The floor of a plate reader's 40 °C chamber is a cold aluminium deck. Line it, and seal the hood that comes down on it. A 30 ml spill must run off to the return slot.

Datum: left wall's inner face and the hood's front outer face; x/y in mm.
- Right wall: x 317. Hood skirts: 1.5 mm thick, outer faces at y 0 and 206.4, ending 2.8 mm above the deck.
- Read-head drive and return slot: x 123 to 207, y 40 to 135. Two of its screw heads, 3 mm high, lie outside this at x 118.5, y 62 and 93; the lining may cover them.
- Air box: x 212 to 316, y 46 to 160.
- Slotted sensors, 6 mm wide: x 13 and 280, y 174 to 194.
- Leaf catch: x 131 to 183, y 184 to 192.
- Round items: 28 mm grommet at 89/163 (rim 2 mm high, bore open round the leads to the electronics below), 7 mm probe at 239/166, 12 mm idler post at 306/193.

The drawer's flag sweeps past 5 mm above the deck. Volume: 1,000 a year.

One sheet does both jobs here, insulation and gasket. It must be closed-cell foam, since open cells would soak up a spill instead of letting it run to the return slot. It is die cut and bonded to the deck.

The flag sets the thickness. At 4 mm it passes with 1 mm to spare; 5 mm would touch. The hood's skirts stop at 2.8 mm, so they squeeze the foam by 1.2 mm, or 30%, and close the gap against light and liquid.

The sheet is 317 x 206.4 mm. It fills the length between the walls and ends flush with the outside of the skirts, so their full 1.5 mm bears on it.

The large opening joins the read head's area to the air box's and runs out at the right edge, where only 1 mm is left beside the box. The sensors, catch, grommet and idler post have cut-outs of their own. The narrowest web, beside the idler post, is 3 mm.

The grommet would be a leak if its bore stayed open. Its rim is 2 mm high and the foam round it 4 mm, so a spill that reaches this cut-out would run over the rim and down the bore to the electronics, not to the return slot. The bore is therefore filled round its leads, up to the rim, with non-slump neutral-cure silicone sealant before the hood goes on.

That stops the leak, but the spill would still not run off. Left closed, the cut-outs for the grommet, sensors, catch and idler post would hold liquid up to 4 mm deep. Channels through the foam join them to the large opening, where the return slot is. One, 10 mm wide, runs from the left sensor to the catch, past the grommet, whose rim takes 2 mm of it. From the catch, one of 8 mm leads forward to the opening.

The right sensor and the idler post have 8 mm channels to the space behind the air box. A gap of 1 mm there would hold the liquid back, so the opening leaves 8.7 mm behind the box and 10 mm to its left. Only the probe narrows this way, to 4.5 mm. The deck is level, so a film stays behind and dries in the warm air.

The long channel leaves 8.5 mm of foam, beside the left sensor, to join the sheet's front and rear parts. The liner of its adhesive is split, so that the front is laid first and then the rear.

CAD program (build123d, mm):

```python
"""Floor foam. Closed cells: it keeps the heat off the deck, and seals the hood's skirts against spills and light.
The brief's datum lies at x -199, y -162.7 here; z = 0 is the top of the deck."""

from build123d import *

UP = (0, 0, 1)
DOWN = (0, 0, -1)
RIGHT = (1, 0, 0)
ADD = Mode.ADD
CUT = Mode.SUBTRACT
duct_w = 72
lane = -60  # middle of the drawer's path
deck_z = 66
chamber_x = (-199, 118)
chamber_y = (-161, 42)
hood_t = 1.5
floor_foam_t = 4
travel = (-119, 154)
carriage_l = 44
carriage_x = chamber_x[1] - travel[1] - carriage_l / 2
belt_y, pulley_r, pulley_xs, clamp_x = 23, 6.1, (-232, 107), -12
pulley_y = belt_y + 1 + pulley_r
air_box_x = 65
air_box_size = (104, 90, 20)
probe_at = (40, 3, deck_z)
head_x = -5
head_z = 76
guide = (-28, -25)
cam_x = -60
head_flag = (-57, 3)
chamber_harness = (-110, 0)
HEAD = Pos(head_x, lane, head_z)


def span(middle, size):
    return middle - size / 2, middle + size / 2


def grown(ends, by):
    return ends[0] - by, ends[1] + by


def block(x, y, z, r=0, angle=0, mode=ADD, at=((0, 0),)):
    """A rectangle with corners r, extruded from z[0] to z[1] and narrowing by the draft angle; one at each offset."""
    plane = Plane((sum(x) / 2, sum(y) / 2, z[0]), RIGHT, UP if z[1] > z[0] else DOWN)
    with BuildPart() as part:
        with BuildSketch(plane):
            RectangleRounded(x[1] - x[0], y[1] - y[0], r) if r else Rectangle(x[1] - x[0], y[1] - y[0])
        extrude(amount=abs(z[1] - z[0]))
        if angle:
            draft(part.faces() - part.faces().filter_by(Axis.Z), plane, angle)
    with Locations(*at):
        add(part.part, mode=mode)


CATCH = Pos(carriage_x + clamp_x + 2.4, belt_y + 2, deck_z)
deck_sensors = [*[Pos(carriage_x + clamp_x + x, belt_y + 2, deck_z) * Rot(0, 0, -90) for x in (travel[0] + 3, travel[1] - 3)],
                HEAD * Pos(head_flag[0], head_flag[1] + 2, deck_z - head_z) * Rot(0, 0, 180)]  # the third is the read head's, and stands in the large opening

z = 0, floor_foam_t
with BuildPart() as part:
    block(chamber_x, grown(chamber_y, hood_t + 0.2), z, 1)
    block((head_x + cam_x - 13, air_box_x), (lane + guide[1] - 39, lane + duct_w / 2), z, 2, mode=CUT)  # under the read head
    block(span(air_box_x - 4, air_box_size[0] + 12), span(lane + 4, air_box_size[1] + 34), z, mode=CUT)  # wider behind and to the left of the air box, where spills run past it
    block(span(0, 9), (-16, 9), z, 2, mode=CUT, at=[tuple(s.position)[:2] for s in deck_sensors[:2]])
    block((-3, 55), span(0, 12), z, 2, mode=CUT, at=[tuple(CATCH.position)[:2]])
    for (x, y), size in ((chamber_harness, 30), ((pulley_xs[1], pulley_y), 16), (probe_at[:2], 16)):
        block(span(x, size), span(y, size), z, 2, mode=CUT)
    # channels from the closed cut-outs to the large opening; the grommet's bore is sealed round its leads
    for x, y in (((-186, -50), (12, 22)), ((-54, -46), (-28, 22)), ((77, 85), (3, 13)), ((103, 111), (3, 26))):
        block(x, y, z, 2, mode=CUT)

result = part.part
```
